This is the fixed shell of a sealed robot-joint reducer. Positions run rearwards from the joint's output face.

- Robot frame: 225 H7 bore with a 1.5 mm chamfer, seat at 33.5 mm, 36 M6 screws on a 240 mm circle.
- Two steel bearing outer rings, 205 mm outside, at 15–31 and 55–71 mm. They push towards each other and carry 10 kN thrust and 2,000 N m tilt.
- Between them, 40 loose pins, 8.995 × 23.8 mm, on a 190 mm circle. Two discs sweeping 188.2 mm press on them, with 5,000 N m in a shock. The pins must stay put during assembly.
- Front seal: 213 mm outside, at 5–14 mm.
- Rear cover: joint at 80 mm, 204.95 mm spigot with an O-ring, twelve M4 screws on a 214 mm circle, a 4 mm dowel midway between two of them.
- Warms by 50 K; grease-tight.
- 2,000 a year.

Bearing rings must stay tight at 50 K, so the shell should grow like steel. Ductile iron does, and it stands the shock. It is sand cast, then turned.

A ring of 189 mm bore stands between the two bearing seats. It gives both outer rings their shoulder and clears the discs by 0.4 mm. The 9 mm pin grooves are cut into it from end to end. Their mouths are only 8.92 mm wide, so a pin slides in endways but can't fall inwards. Grooves and seats are ground last, in one holding, which keeps pins and bearings on one axis.

The seats are 0.035 mm under the rings' size for a press fit. The flange is 253 mm across, which just holds a 10 mm screw head on the 240 mm circle. Both mouths have long lead-ins, so that seal and O-ring enter without being cut. The cover's tapped holes are blind and leave no path for grease.

CAD program (CadQuery, mm):

```python
"""Housing."""

from math import cos, hypot, radians, sin, tan
import cadquery as cq

EDGE = 0.5
LEAD_IN = 1.0
DRILL_POINT = 140
TAP_DRILL = {3: 2.5, 4: 3.3, 5: 4.2, 6: 5.0, 8: 6.8, 12: 10.2}
FLANGE_D, FLANGE_FRONT, FLANGE_BACK = 253, 33.5, 61
NOSE_D = 225
NOSE_FRONT = 5
NOSE_BLEND = 1
FLANGE_HOLES, FLANGE_PCD, FLANGE_HOLE_D = 36, 240, 6.6  # ISO 273 clearance for M6
HOUSING_BACK = 80  # joint with the cover
FACE_D = 196
OUTPUT_SEAL = (FACE_D, 213, 9)  # a size that the seal maker supplies to order
SEAL_LEAD, O_RING_LEAD = (0.4, 1.2), (0.6, 1.5)  # in the bores
MAIN_BEARING = (175, 205, 16)  # separable; a size that the bearing maker supplies to order
ROLLER_CAGE = (30, 40, 12)  # likewise to order, in graded sets
MAIN_BORE_D = MAIN_BEARING[1] - 0.035
PINS = 40
PIN_PCD = 190
GROOVE_D = 9
RING_BORE = 189
DISC_PITCH = ROLLER_CAGE[2]
SEAL_BACK = NOSE_FRONT + OUTPUT_SEAL[2]
FRONT_BEARING_Z = 15
RING_FRONT = FRONT_BEARING_Z + MAIN_BEARING[2]
RING_MIDDLE = RING_FRONT + DISC_PITCH
RING_BACK = RING_MIDDLE + DISC_PITCH
DOWEL_GRIP, REAMER_ROOM = 0.02, 2  # a dowel is pressed into a hole reamed this much under size
COVER_M = 4
COVER_SCREWS = 12
COVER_PCD = 214
COVER_THREAD = 9
COVER_DRILLED = 11
COVER_DOWEL_D = 4
COVER_DOWEL_L = 12
COVER_DOWEL_ANGLE = 15


def polar(radius, angle):
    return radius * cos(radians(angle)), radius * sin(radians(angle))


COVER_DOWEL_POINT = polar(COVER_PCD / 2, COVER_DOWEL_ANGLE)


def chamfered(corners):
    """An outline of (diameter, z) corners; a third number chamfers that corner, and a fourth makes the chamfer's second leg differ."""
    outline = []
    for k, (d, z, *size) in enumerate(corners):
        if not size:
            outline.append((d, z))
            continue
        for leg, (d2, z2, *_) in ((size[0], corners[k - 1]), (size[-1], corners[(k + 1) % len(corners)])):
            share = leg / hypot((d2 - d) / 2, z2 - z)
            outline.append((d + (d2 - d) * share, z + (z2 - z) * share))
    return outline


def turned(corners):
    """A turned shape, from (diameter, z) corners."""
    outline = [(d / 2, z) for d, z in chamfered(corners)]
    return cq.Workplane("XZ").polyline(outline).close().revolve(360, (0, 0, 0), (0, 1, 0))


def blind_hole(mouth_d, *steps):
    """A countersunk hole from z = 0 toward +z, in (diameter, depth) steps, that ends in the drill's point."""
    corners, z = [(0, 0), (mouth_d, 0)], (mouth_d - steps[0][0]) / 2
    for d, depth in steps:
        corners += [(d, z), (d, depth)]
        z = depth
    return turned([*corners, (0, z + d / 2 / tan(radians(DRILL_POINT / 2)))])


def tapped_hole(size, thread, drilled):
    return blind_hole(size + EDGE, (size, thread), (TAP_DRILL[size], drilled))


def through_hole(d, length, edge=EDGE):
    """A hole from z = 0 to length, chamfered at both ends."""
    return turned([(0, 0), (d + 2 * edge, 0), (d, edge), (d, length - edge), (d + 2 * edge, length), (0, length)])


def from_rear(hole):
    """The hole turned over, to go in from the joint with the cover."""
    return hole.rotate((0, 0, 0), (1, 0, 0), 180)


HOUSING_SECTION = [
    (OUTPUT_SEAL[1], NOSE_FRONT, *SEAL_LEAD[::-1]), (NOSE_D, NOSE_FRONT, LEAD_IN), (NOSE_D, FLANGE_FRONT), (FLANGE_D, FLANGE_FRONT, EDGE),
    (FLANGE_D, FLANGE_BACK, EDGE), (NOSE_D, FLANGE_BACK), (NOSE_D, HOUSING_BACK), (MAIN_BORE_D, HOUSING_BACK, *O_RING_LEAD),
    (MAIN_BORE_D, RING_BACK), (RING_BORE, RING_BACK), (RING_BORE, RING_FRONT), (MAIN_BORE_D, RING_FRONT),
    (MAIN_BORE_D, SEAL_BACK, LEAD_IN), (OUTPUT_SEAL[1], SEAL_BACK)]

flange_hole = through_hole(FLANGE_HOLE_D, FLANGE_BACK - FLANGE_FRONT).val()
flange_holes = (
    cq.Workplane("XY", origin=(0, 0, FLANGE_FRONT))
    .polarArray(FLANGE_PCD / 2, 0, 360, FLANGE_HOLES)
    .eachpoint(lambda loc: flange_hole.moved(loc), True)
)

pin_grooves = (
    cq.Workplane("XY", origin=(0, 0, RING_FRONT))
    .polarArray(PIN_PCD / 2, 0, 360, PINS)
    .circle(GROOVE_D / 2)
    .extrude(RING_BACK - RING_FRONT)
)

cover_hole = from_rear(tapped_hole(COVER_M, COVER_THREAD, COVER_DRILLED)).val()
cover_holes = (
    cq.Workplane("XY", origin=(0, 0, HOUSING_BACK))
    .polarArray(COVER_PCD / 2, 0, 360, COVER_SCREWS)
    .eachpoint(lambda loc: cover_hole.moved(loc), True)
)

dowel_hole = from_rear(
    blind_hole(COVER_DOWEL_D + EDGE, (COVER_DOWEL_D - DOWEL_GRIP, COVER_DOWEL_L / 2 + REAMER_ROOM))
).translate((*COVER_DOWEL_POINT, HOUSING_BACK))

housing = (
    turned(HOUSING_SECTION)
    .edges("%CIRCLE")
    .filter(lambda e: abs(e.Center().z - FLANGE_FRONT) < 1e-3 and abs(e.radius() - NOSE_D / 2) < 1e-3)
    .fillet(NOSE_BLEND)
    .cut(flange_holes)
    .cut(pin_grooves)
    .cut(cover_holes)
    .cut(dowel_hole)
)

result = housing
```
